A 5.8 GHz antenna stands on a stiff coaxial stem behind a racing quadcopter. This part is the half of its cover on the stem's side. It keeps knocks and wet grass off a soldered brass element and must let the signal through.

Measure from the seam's centre, down the stem. The element has four posts, 90° apart at 10.5 mm radius, with pads reaching 11.85 mm. Between posts it reaches 8.2 mm. Its conductors go down to 3.5 mm and the post ends to 3.9 mm. The stem is 3.6 mm thick and straight for 33.5 mm, then bends.

During assembly the part waits 18 mm down the straight stem while the element is soldered, then slides up and is fixed. A closing half meets it at the seam; it will follow this part's rim and can be shaped to suit it. Annual need: 2,000.

Metal would screen the antenna, so this is a plastic moulding. ABS bonds readily to the closing half and takes knocks. The wall is 1.4 mm, thinning to about 1.15 where the lobes slope down to the middle.

A round cover would waste room between the posts. I give it four lobes, 16.4 mm in radius, with valleys at 10.8 mm. Inside, at the level of the conductors, the valleys leave 8.7 mm for an element that reaches 8.2. The shape narrows all the way from a flat seam, so it leaves a simple two-part mould.

A neck guides the cup on the stem and gives the glue some length. It ends 12.5 mm from the seam; slid back by 18 mm it reaches 30.5, still on the straight 33.5. There the neck is only about 18 mm from the solder joint. The stem's copper shield carries heat down to it, and a joint of several seconds can bring the shield to near 100 °C, where ABS softens. So I have the element soldered with a metal heat-sink clip, 10 mm wide, on the free stem between element and cup, and the clip stays on until the joint has cooled. It has room: from the post ends to the waiting cup's pegs there are 18 - 1.5 - 3.9 = 12.6 mm. The neck's bore narrows to 3.7 mm round the 3.6 mm coax, and the outside thickens from 5.6 to 7.6 mm at the root, where a knock bends it most.

Two 1.4 mm pegs in opposite lobes, 14.2 mm out, line up the closing half. Their bosses clear the post pads by about half a millimetre.

The model, in CadQuery:

```python
"""Antenna cup. The origin is the seam's centre and z runs down the stem, so the part is turned over in use."""

from math import cos, pi, sin
import cadquery as cq

PETALS, PETAL_R, VALLEY_R, PETAL_H, VALLEY_H, CROWN_R, CROWN_H, COVER_WALL = 4, 16.4, 10.8, 8.4, 5.6, 4.2, 5.4, 1.4
COVER_RIM = 3.3
NECK_D, NECK_ROOT_D, NECK_END, NECK_BORE = 5.6, 7.6, 12.5, 3.7
PEG_X, PEG_D, PEG_L, BOSS_D, ROOT_R = 14.2, 1.4, 1.5, 3.6, 0.4
SECTIONS = 13  # curves lofted into each patch of the cover


def section(rows, t):
    """The curve from the petal's middle to the valley's, at t along the profile."""
    weights = ((1 - t) ** 3, 3 * t * (1 - t) ** 2, 3 * t ** 2 * (1 - t), t ** 3)
    return cq.Edge.makeBezier(
        [cq.Vector(*(sum(w * pole[i] for w, pole in zip(weights, row)) for i in range(3))) for row in rows]
    )


def cover_body(wall=0):
    """Half of the four-lobed cover above its seam, or with a wall the room inside it."""
    def profile(r, h, handle):
        """Poles (radius, handle, z) from the seam over the rim and down to the crown."""
        r, h, crown, rim = r - wall, h - wall, CROWN_H - wall, COVER_RIM - 0.7 * wall
        third = (r - rim - CROWN_R) / 3
        poles = [(r, 0), (r - 0.12, 0.72 * h), (r - rim / 4, h), (r - rim, h), (r - rim - third, h), (CROWN_R + third, crown), (CROWN_R, crown)]
        return [(radius, handle * radius, z) for radius, z in poles]

    petal, valley = profile(PETAL_R, PETAL_H, 0.3 - 0.025 * wall), profile(VALLEY_R, VALLEY_H, 0.27 + 0.06 * wall)
    c, s = cos(pi / PETALS), sin(pi / PETALS)
    rows = [
        [(r, 0, z) for r, handle, z in petal],
        [(r, handle, z) for r, handle, z in petal],
        [(r * c + handle * s, r * s - handle * c, z) for r, handle, z in valley],
        [(r * c, r * s, z) for r, handle, z in valley],
    ]

    # half a lobe, then its mirror image, then all of them round the axis
    half = []
    for span in (slice(0, 4), slice(3, 7)):
        poles = [row[span] for row in rows]
        curves = [cq.Wire.assembleEdges([section(poles, i / (SECTIONS - 1))]) for i in range(SECTIONS)]
        half += cq.Solid.makeLoft(curves).Faces()
    seam_edge = section([row[0:4] for row in rows], 0)
    crown_edge = section([row[3:7] for row in rows], 1)

    def all_round(shapes):
        both = shapes + [shape.mirror("XZ") for shape in shapes]
        turns = [cq.Location((0, 0, 0), (0, 0, 1), k * 360 / PETALS) for k in range(PETALS)]
        return [shape.moved(turn) for turn in turns for shape in both]

    patches = all_round(half)
    seam = cq.Wire.assembleEdges(all_round([seam_edge]))
    crown = cq.Wire.assembleEdges(all_round([crown_edge]))
    caps = [cq.Face.makeFromWires(seam), cq.Face.makeFromWires(crown)]
    return cq.Workplane(obj=cq.Solid.makeSolid(cq.Shell.makeShell(patches + caps)))


PEGS = [(PEG_X, 0), (-PEG_X, 0)]


def cover_room():
    """Inside a half of the cover, less the two bosses that stand in the tips of opposite lobes."""
    room = cover_body(COVER_WALL)
    for x, y in PEGS:
        room = room.cut(cq.Workplane(obj=cq.Solid.makeCone(BOSS_D / 2, BOSS_D / 2 + 0.1, PETAL_H, cq.Vector(x, y, 0))))
    return room


pegs = cq.Workplane("XY").pushPoints(PEGS).circle(PEG_D / 2).extrude(-PEG_L)
neck = cq.Workplane(
    obj=cq.Solid.makeCone(NECK_ROOT_D / 2, NECK_D / 2, NECK_END - CROWN_H + 0.5, cq.Vector(0, 0, CROWN_H - 0.5))
)
bore = cq.Workplane(obj=cq.Solid.makeCone(NECK_BORE / 2 + 0.12, NECK_BORE / 2, NECK_END))

cup = cover_body().cut(cover_room()).union(pegs).union(neck)
cup = cup.edges("%CIRCLE").filter(lambda e: abs(e.Center().z - CROWN_H) < 0.1).fillet(ROOT_R)
cup = cup.cut(bore)

result = cup
```
